- Body of a toy rover's rear arm; 50,000 a year, dry indoor use.
- Datum: hinge axis at mid-width; u rearward, y across, v up (mm).
- Front housing, two shells that part at y 0: trunnions 13 across at |y| 38 to 41.8, entering from the front; next to them collars 15 across, from |y| 38 in to 27; between these a body with a barrel of radius 19.
- Worm, fitted from below: axis vertical at u 24, 15.5 over its thread; 7 journal at v 18.8 to 20.9. It puts 131 N along v and 48 N along u.
- Its knob turns above v 22.2; the knob's hub thrusts down from v 21.
- Near wall, outer face y −42: gear pins 4.06 across, pressed in at u 32 and 56. Gears turn outside it, up to 21.8 in radius at u 0 and 88, and 13.1 at u 32 and 56.
- Both walls: axle journals 7 across at u 88.
- Lid below, at v −17.5: 2.6 screws at (16.5, ±34.3) and (81, ±20), in tubes ending at v 0.6, with a rim up to v 1.8 round each boss. The lid's cradles hook round the housing's collars, hold the trunnions in against the 48 N, and pull on the two front bosses through the rims.
- Cab on the deck, v 12: 2.6 screws from below at (72.5, ±33.5).
- Stops: at 180 degrees the housing's flat back, u 1.3; at 90, the front arm's tail against v −17.5.

The part joins two bearings, a worm and an axle in one piece, so I mould it in ABS as a box open below. The core forms the inside; a slide on each side forms the bearing holes and jaws.

- Each side wall ends in a jaw with a 13.35 mm slot, open to the front. The trunnions slide in, and the jaws take the worm's 131 N up and down. The lid's cradles keep them from sliding out again.
- A tower on the deck carries the worm's upper journal. Two lengthwise ribs at y ±9 and two cross ribs at u 39 and 64 take its thrust to the side walls.
- Walls are 1.8 mm in the deck and 4 mm round pins and journals, for bearing length. The axle runs in 7.25 mm; the pin holes are 4.0 mm for a press fit.
- A hollow tongue, 8 mm wide, reaches forward over the barrel to u 1.3 and meets the housing when the body is straight. The rear wall of its hollow leans 1 degree forward, from u 16.9 at v 12 to 16.76 at v 19.8, so the core draws out downward. It stands just before the tower's front face, which leans back from u 17.0 to 17.14 over that height and would be an undercut of 0.14 mm.

The model, in CadQuery:

```python
"""Rear chassis."""

from math import atan2, cos, degrees, dist, radians, tan
import cadquery as cq

WALL = 1.8
RIB = 1.1
DRAFT, SLIM = 1, 0.6  # degrees: walls; bosses, ribs and bores
PLAY = 0.25  # in moulded running fits
MODULE = 1
BIG_TEETH = 40
SMALL_TEETH = 24
FLANGED_U = MODULE * (BIG_TEETH + SMALL_TEETH) / 2
SPOKED_U = FLANGED_U + MODULE * SMALL_TEETH
AXLE_U = SPOKED_U + FLANGED_U
SIDE_Y = 42
PANEL_Y = 44.2
PIN_STEM_D = 4  # the stem is pressed in up to its shoulder
PAD = 4  # wall thickness round pins and journals
JOURNAL_D = 7
HUMP_BACK = 1.3
BODY_Y = 27
BARREL_R = 19
CUP_H = 1.2
TRUNNION_D = 13
COLLAR_Y = 38
EAR_Y = 34.3
EAR_V = 0.6
SECTOR_TEETH = 28
WORM_MODULE = 1.25
WORM_D = 13
WORM_JOURNAL = 7
WORM_U = (WORM_MODULE * SECTOR_TEETH + WORM_D) / 2
TOWER_V = 20.8
KNOB_V = 22.2
TAIL_U = -17.5
INNER_Y = 40.4  # inside the side walls, at their lower edge
REAR_FLOOR, REAR_DECK, REAR_END, REAR_EAR_R, REAR_MOUTH = TAIL_U, 12, 95.7, 12, 17
REAR_SIDE = [(-REAR_EAR_R - 0.1, 0), (-REAR_EAR_R, REAR_DECK, 11.5), (90, REAR_DECK), (95.3, 6.7), (REAR_END, REAR_FLOOR), (-2, REAR_FLOOR), (-11.8, -10)]
JAW_Y = COLLAR_Y + 0.45  # inside the jaws that take the trunnions and hold the shells shut
FENDER = [(50.5, 11), (51.5, 17.8), (77, 19.6), (86, 11)]
BULKHEAD_U, STRINGER_Y, FRAME_FOOT = (39, 64), 9, -11  # the frame under the worm's tower
LID_SCREWS = [(u, side * y) for u, y in ((16.5, EAR_Y), (81, 20)) for side in (-1, 1)]
CAB_Y = 39.6
CAB_SCREWS = [(72.5, side * 33.5) for side in (-1, 1)]
SCREW_D = 2.6
BOSS_D = 5.4
PILOT, CLEAR = 0.8, 0.3  # pilot hole as a share of the screw; what a through hole is wider


def bearing(a, b):
    """Direction from a to b, in degrees."""
    return degrees(atan2(b[1] - a[1], b[0] - a[0]))


def lean(height, draft=DRAFT):
    return abs(height) * tan(radians(draft))


def rect(x0, x1, y0, y1, r=0):
    return [(x0, y0, r), (x1, y0, r), (x1, y1, r), (x0, y1, r)]


def both_sides(half):
    """A plan outline from its half at +y."""
    return [*half, *((x, -y) for x, y in reversed(half))]


def contour(workplane, points, inset=0.0):
    """The closed line through (x, y) or (x, y, corner radius), moved inward by inset."""
    spots = [cq.Vector(p[0], p[1]) for p in points]
    sense = 1 if sum(a.cross(b).z for a, b in zip(spots, spots[1:] + spots[:1])) > 0 else -1
    corners = []
    for point, before, spot, after in zip(points, spots[-1:] + spots, spots, spots[1:] + spots[:1]):
        a, b = (spot - before).normalized(), (after - spot).normalized()
        turn = atan2(a.cross(b).z, a.dot(b))
        tip = spot + cq.Vector(-a.y - b.y, a.x + b.x) * (sense * inset / (1 + a.dot(b)))
        if len(point) > 2 and point[2]:
            r = max(point[2] - inset * sense * (1 if turn > 0 else -1), 0.2)
            leg = r * tan(abs(turn) / 2)
            corners.append((tip - a * leg, tip + (b - a).normalized() * (r / cos(turn / 2) - r), tip + b * leg))
        else:
            corners.append((tip,))
    line = workplane.moveTo(corners[0][0].x, corners[0][0].y)
    for corner, following in zip(corners, corners[1:] + corners[:1]):
        if len(corner) == 3:
            line = line.threePointArc(corner[1], corner[2])
        line = line.lineTo(following[0].x, following[0].y)
    return line.close()


def stack(outline, *levels):
    """A solid through (z, inset) levels of an outline: its drafts and chamfers."""
    wires = [contour(cq.Workplane("XY", origin=(0, 0, z)), outline, inset).val() for z, inset in levels]
    return cq.Workplane(obj=cq.Solid.makeLoft(wires, True))


def drafted(outline, z0, z1, draft=DRAFT):
    """A pad or pocket that has the outline at z0 and narrows toward z1."""
    return stack(outline, (z0, 0), (z1, lean(z1 - z0, draft)))


def across(points, y0, y1, inset=0.0):
    """A side view (x, z) carried across from y0 to y1."""
    return contour(cq.Workplane("XZ", origin=(0, y0, 0)), points, inset).extrude(y0 - y1)


def turned(points):
    """A section (r, z) revolved about z."""
    return contour(cq.Workplane("XZ"), points).revolve(360, (0, 0, 0), (0, 1, 0))


def placed(body, places):
    """Copies of a body at the (x, y) places."""
    return cq.Workplane("XY").pushPoints(places).eachpoint(lambda loc: body.val().moved(loc))


def post(d, z0, z1, places, draft=SLIM):
    """Round bosses or holes that are d across at z0 and narrow toward z1."""
    return placed(turned([(0, z0), (d / 2, z0), (d / 2 - lean(z1 - z0, draft), z1), (0, z1)]), places)


def boss(d, z0, z1, places):
    """Round bosses that are d across at their tip z1 and widen toward their root z0."""
    return post(d + 2 * lean(z1 - z0, SLIM), z0, z1, places)


def rib(a, b, root, tip, thickness=RIB):
    """A rib from a to b, with its thickness at the tip."""
    half = thickness / 2 + lean(tip - root, SLIM)
    return (
        drafted(rect(0, dist(a, b), -half, half), root, tip, SLIM)
        .rotate((0, 0, 0), (0, 0, 1), bearing(a, b))
        .translate((a[0], a[1], 0))
    )


def bore(d, z0, z1, places):
    return post(d, z0, z1, places, 0)


def blind_hole(d, mouth, floor, places, draft=0):
    """Round holes with a lead-in."""
    r, way = d / 2, 1 if floor > mouth else -1
    return placed(turned([(0, mouth), (r + 0.3, mouth), (r, mouth + 0.3 * way), (r - lean(floor - mouth, draft), floor), (0, floor)]), places)


def pilot(screw, mouth, floor, places):
    """The holes for tapping screws."""
    return blind_hole(screw * PILOT + 0.06, mouth, floor, places, SLIM)


def side_panels():
    """The raised panels on both walls of a chassis, with pockets for the gears."""
    big_r, small_r = MODULE * BIG_TEETH / 2 + 2.6, MODULE * SMALL_TEETH / 2 + 2
    panels = across(FENDER, -PANEL_Y, PANEL_Y).union(across(rect(14, 80, REAR_FLOOR, REAR_FLOOR + 1.8), -PANEL_Y, PANEL_Y))
    for u, r in ((0, big_r), (FLANGED_U, small_r), (SPOKED_U, small_r), (AXLE_U, big_r)):
        panels = panels.cut(cq.Workplane("XZ", origin=(u, 0, 0)).circle(r).extrude(PANEL_Y + 1, both=True))
    return panels.cut(cq.Workplane("XY").box(300, 2 * SIDE_Y, 100))


# u, side, and bore of the gear pins and the axle's journals
BEARINGS = [(u, -1, PIN_STEM_D) for u in (FLANGED_U, SPOKED_U)] + [(AXLE_U, side, JOURNAL_D + PLAY) for side in (-1, 1)]


def bearing_pad(u, side, d, top):
    face = side * (SIDE_Y - PAD - lean(top, SLIM))
    return drafted(rect(u - d / 2 - 2, u + d / 2 + 2, face, side * (SIDE_Y - 0.5)), top, -d / 2 - 1.8, SLIM)


def bearing_hole(u, side, d):
    return (
        turned([(0, 0), (0.54 * d, 0), (d / 2, 0.3), (d / 2, PAD + 0.3), (0, PAD + 0.3)])
        .rotate((0, 0, 0), (1, 0, 0), 90 * side)
        .translate((u, side * SIDE_Y, 0))
    )


def rear_opening():
    """Between the jaws, round the housing's barrel, and over the lid's cradles."""
    mouth = REAR_MOUTH + lean(REAR_DECK - REAR_FLOOR, SLIM)
    barrel = drafted(both_sides([(-20, JAW_Y), (10, JAW_Y), (10, BODY_Y + 0.7), (mouth, BODY_Y + 0.7)]), REAR_FLOOR, REAR_DECK + 0.5, SLIM)
    return barrel.union(drafted(rect(0, REAR_EAR_R + 1, -JAW_Y, JAW_Y), REAR_FLOOR, EAR_V + 0.2, SLIM))


def jaw_slot(side):
    """Each side wall ends in a jaw, open to the front, which bears the worm's thrust up and down"""
    r = (TRUNNION_D + PLAY + 0.1) / 2
    slot = [(-14, -r - 1.5), (-8, -r), (r, -r, r - 0.05), (r, r, r - 0.05), (-8, r), (-14, r + 1.5)]
    return drafted(slot, side * SIDE_Y, side * COLLAR_Y, SLIM).rotate((0, 0, 0), (1, 0, 0), 90)


def tower(wall=0.0):
    """The box that carries the worm's upper bearing; with wall, its inside."""
    return stack(rect(REAR_MOUTH, WORM_U + 8.5, -9, 9, 2), (REAR_DECK - 2 * wall, wall), (TOWER_V - wall, wall + lean(TOWER_V - REAR_DECK + wall)))


TONGUE_UNDERSIDE, TONGUE_Y = [(HUMP_BACK, BARREL_R + 0.5), (5, BARREL_R + 0.5), (11.5, 16.2), (15.8, REAR_DECK)], 4
TONGUE_TOP = KNOB_V - 0.4

room = drafted(rect(REAR_EAR_R - 0.8, 100, -INNER_Y, INNER_Y), REAR_FLOOR - 1, REAR_DECK, SLIM)
for u, side, d in BEARINGS:
    room = room.cut(bearing_pad(u, side, d, REAR_DECK))
# Bosses for the lid; webs brace the two that the cradles pull on
room = room.cut(boss(BOSS_D, REAR_DECK, EAR_V, LID_SCREWS))
for u, y in LID_SCREWS[:2]:
    room = room.cut(rib((10, y), (u + 10, y), REAR_DECK, EAR_V + CUP_H + 0.3, 1.3))
room = room.intersect(across([(0, -30), (0, REAR_DECK), *REAR_SIDE[2:4], (REAR_END + 0.3, -30)], -SIDE_Y, SIDE_Y, WALL))

fenders = across(FENDER, -SIDE_Y, SIDE_Y).cut(drafted(rect(40, 100, -CAB_Y - 0.6, CAB_Y + 0.6), 21, 10))

# a channel, open below
back = REAR_MOUTH + 1
tongue = (
    across([*TONGUE_UNDERSIDE, (back, REAR_DECK), (back, TONGUE_TOP), (HUMP_BACK, TONGUE_TOP)], -TONGUE_Y, TONGUE_Y)
    .intersect(drafted(rect(0, back + 1, -TONGUE_Y, TONGUE_Y), REAR_DECK, KNOB_V))
    # The hollow ends before the tower's front face, which leans back and would hold the core
    .cut(drafted(rect(7, REAR_MOUTH - 0.1, WALL - TONGUE_Y, TONGUE_Y - WALL), REAR_DECK, TONGUE_TOP - 2))
)

chassis = across(REAR_SIDE, -SIDE_Y, SIDE_Y).union(fenders).cut(room).cut(rear_opening())
# Two stringers and two bulkheads carry the worm's thrust to the side walls
root = REAR_DECK - WALL + 0.2
for y in (-STRINGER_Y, STRINGER_Y):
    chassis = chassis.union(rib((BARREL_R + 2, y), (BULKHEAD_U[1], y), root, FRAME_FOOT, 1.3))
for u in BULKHEAD_U:
    chassis = chassis.union(rib((u, -INNER_Y - 0.5), (u, INNER_Y + 0.5), root, FRAME_FOOT, 1.3))
chassis = chassis.union(side_panels())
# Worm tower under the knob, with the tongue that meets the hump when the body is straight
chassis = (
    chassis.union(tower())
    .union(tongue)
    .cut(tower(WALL))
    .cut(bore(WORM_JOURNAL + PLAY, REAR_DECK, KNOB_V, [(WORM_U, 0)]))
)
for u, side, d in BEARINGS:
    chassis = chassis.cut(bearing_hole(u, side, d))
for side in (-1, 1):
    chassis = chassis.cut(jaw_slot(side))
chassis = chassis.cut(pilot(SCREW_D, EAR_V, REAR_DECK - WALL, LID_SCREWS))
chassis = chassis.cut(bore(SCREW_D + CLEAR, REAR_DECK - WALL, REAR_DECK, CAB_SCREWS))

result = chassis
```
